A 6.6 kg battery, 268 mm wide and 145 deep, stands between and partly below a drone's two side beams and must be carried from them. The beams' outer faces are 326 mm apart. Take as datum the battery's base, midway between the beams' fixing holes: each beam has M4 threads 30 mm ahead at a height of 73.3 mm and 30 mm behind at 55.7 mm. The battery's centre lies 23 mm ahead of the datum. Two guides a side stand in the battery's grooves at the datum line, at heights of 18 and 112 mm, each on two M4 screws 11 mm apart. A latch hooks over the plug on the battery's back and holds it down, and flight reaches 3.7 g. Spray and hosing reach everything, and 20,000 a year are wanted.

One bent strip can hang from both beams like a stirrup: a floor under the battery and two sides that lie against the beams' outer faces and run on up to 132 mm to hold the guides. It needs two bends and no welds, which suits blanking, piercing and bending in dies.

The battery weighs 6.6 x 9.81 x 3.7 = 240 N at worst. Spread evenly over the battery's 268 mm, midway in the 326 mm span, that bends an 80 mm wide, 2.5 mm thick floor with 11.5 N m, or 138 MPa. 5052-H32 carries this, bends without cracking and resists corrosion; anodising adds to that.

The floor alone would end well behind the battery's front and only 17 mm ahead of its centre, and the battery could nod forward over that edge. Two tongues, 40 mm wide, therefore reach 45 mm further forward, to about 10 mm from the front face. They weigh less than a wider floor and leave the middle open. They can't hold the front down when the latch presses on the back; the guides in the battery's grooves do that.

Corners are rounded to 4 mm for the hands that lift the battery. The four inner corners where the tongues meet the floor are rounded to 4 mm too, because the floor's edge carries up to about 90 MPa there and could crack from square ones.

CAD program (build123d, mm):

```python
"""Battery cradle."""

import math
from build123d import *

SHEET_CORNER = 4
CLEAR = {3: 3.4, 4: 4.5, 5: 5.5, 6: 6.6, 8: 8.5}
BOTH = (1, -1)
FRAME_FRONT_AT = (0, -347, 478)
FRAME_DEPTH = 107
BEAM_OUTER = 163
BEAM_SPAN, BEAM_DROP, BEAM_END = 515, 145, 19
BEAM_SLOPE = math.degrees(math.asin(BEAM_DROP / BEAM_SPAN))
BATTERY_AT = (0, 139, 290)
CRADLE_AT, CRADLE_WIDTH, CRADLE_HEIGHT, CRADLE_T, CRADLE_SCREW = 162, 80, 132, 2.5, 30
CRADLE_TONGUE = (95, 135, 45)  # from, to, and reach under the battery's front, so that it can't nod forward
GUIDES_AT = (18, 112)
GUIDE_SCREW = 5.5


def slope(degrees):
    return math.tan(math.radians(degrees))


FRONT = Pos(*FRAME_FRONT_AT)
BEAM = FRONT * Pos(0, FRAME_DEPTH - BEAM_END, 0) * Rot(-BEAM_SLOPE, 0, 0)


def beam_z(y):
    """Height of the side beams' middle line."""
    return BEAM.position.Z - (y - BEAM.position.Y) * slope(BEAM_SLOPE)


def disc(d, at=(0, 0)):
    with BuildSketch() as sketch:
        with Locations(at):
            Circle(d / 2)
    return sketch.sketch


def outline(corners, r=0):
    """A polygon with its corners rounded by r, or by a corner's own third number."""
    with BuildSketch() as sketch:
        Polygon(*[c[:2] for c in corners], align=None)
        for corner in corners:
            if radius := corner[2] if len(corner) > 2 else r:
                fillet(sketch.vertices().sort_by_distance((*corner[:2], 0))[0], radius)
    return sketch.sketch


def across_x(corners):
    """The corners of a right half, and their mirror images."""
    return [*corners, *[(-c[0], *c[1:]) for c in reversed(corners)]]


def prism(sketch, z0, z1, draft=0, at=Plane.XY):
    """A sketch extruded from z0 to z1 of a plane, narrowing by draft on the way."""
    solid = Solid.extrude(sketch.face(), (0, 0, z1 - z0))
    if draft:
        solid = solid.draft(solid.faces().sort_by(Axis.Z)[1:-1], Plane((0, 0, 0), z_dir=(0, 0, z1 - z0)), draft)
    return (at.location if isinstance(at, Plane) else at) * Pos(0, 0, z0) * solid


def pad(sketch, z0, z1, draft=0, at=Plane.XY, mode=Mode.ADD):
    add(prism(sketch, z0, z1, draft, at), mode=mode)


def pocket(sketch, z0, z1, draft=0, at=Plane.XY):
    pad(sketch, z0, z1, draft, at, Mode.SUBTRACT)


def round_corners(sheet, thickness):
    fillet([edge for edge in sheet.edges() if abs(edge.length - thickness) < 0.01 * thickness], SHEET_CORNER)


def bent_strip(corners, thickness, bends):
    """The section of a bent sheet; bends pairs the index of each inner corner with that of its outer one."""
    radii = {k: r for inner, outer in bends for k, r in ((inner, 1.5 * thickness), (outer, 2.5 * thickness))}
    return outline([(*c, radii.get(k, 0)) for k, c in enumerate(corners)])


CRADLE_HOLES = [(k * CRADLE_SCREW, beam_z(CRADLE_AT + k * CRADLE_SCREW) - BATTERY_AT[2]) for k in BOTH]
CRADLE_HOLES += [(0, z + k * GUIDE_SCREW) for z in GUIDES_AT for k in BOTH]


def cradle_tongue(side):
    (near, far, reach), edge = CRADLE_TONGUE, -CRADLE_WIDTH / 2
    return [(side * near, edge), (side * near, edge - reach), (side * far, edge - reach), (side * far, edge)]


t, x = CRADLE_T, BEAM_OUTER
with BuildPart() as cradle:
    pad(bent_strip(across_x([(x, 0), (x, CRADLE_HEIGHT), (x + t, CRADLE_HEIGHT), (x + t, -t)]), t, [(0, 3), (7, 4)]), -CRADLE_WIDTH / 2, CRADLE_WIDTH / 2, at=Plane.XZ)
    for k in BOTH:
        pad(outline(cradle_tongue(k)), -t, 0)
    round_corners(cradle, t)  # the tongues' roots too, where the floor could crack from square corners
    for at in CRADLE_HOLES:
        pocket(disc(CLEAR[4], at), -x - t, x + t, at=Plane.YZ)

result = cradle.part
```
